When a server slide reaches the end of its first stage, this post on the moving channel runs into a buffer and takes 300 N. The channel's web is 1.2 mm thick and runs 1.8 mm above the fixed floor; the buffer lies on that floor, 1.5 mm thick and 12 mm wide, with a hollow of 5 mm radius in its end to receive the post. On the web's other face a pawl swings with 0.05 mm to spare and a lug passes with 0.3 mm, rivets in the floor are flush, and 200,000 posts are needed a year for indoor use.

Only 1.8 mm is free under the web, so the post is a flat disc, 1.5 mm high, which meets the buffer over 1.2 mm of its thickness and clears the floor by 0.3 mm. At 10 mm across it fills the buffer's hollow and spreads 300 N over 12 mm² of projected face, 25 MPa.

A 5 mm shank goes through the web. The bearing stress there is 300/(5 × 1.2) = 50 MPa and the shear in the shank 15 MPa, so soft C10C wire is strong enough, and its tail can be set without cracking. The post is cold headed and zinc plated.

The pawl and the lug leave no room for a raised tail. It is set into a countersink 0.6 mm deep and ends flush with the web.

The model, in CadQuery:

```python
"""Stop post, drawn upside down: z = 0 is the web's underside, and the disc that hangs below it points up."""

import cadquery as cq

MIDDLE_T = 1.2
SINK_DEPTH = 0.6
STOP_T = 1.5
STOP_POST_D = 10
STOP_SHANK_D = 5


def countersink(d):
    return cq.Solid.makeCone(d / 2 + SINK_DEPTH, d / 2, SINK_DEPTH)


grip = MIDDLE_T
shank = STOP_SHANK_D

body = (
    cq.Workplane("XY")
    .circle(STOP_POST_D / 2)
    .extrude(STOP_T)
    .faces(">Z")
    .edges()
    .fillet(0.2)
)

result = (
    cq.Workplane("XY", origin=(0, 0, -grip))
    .circle(shank / 2)
    .extrude(grip)
    .union(body)
    .union(cq.Workplane(obj=countersink(shank)).translate((0, 0, -grip)))
)
```
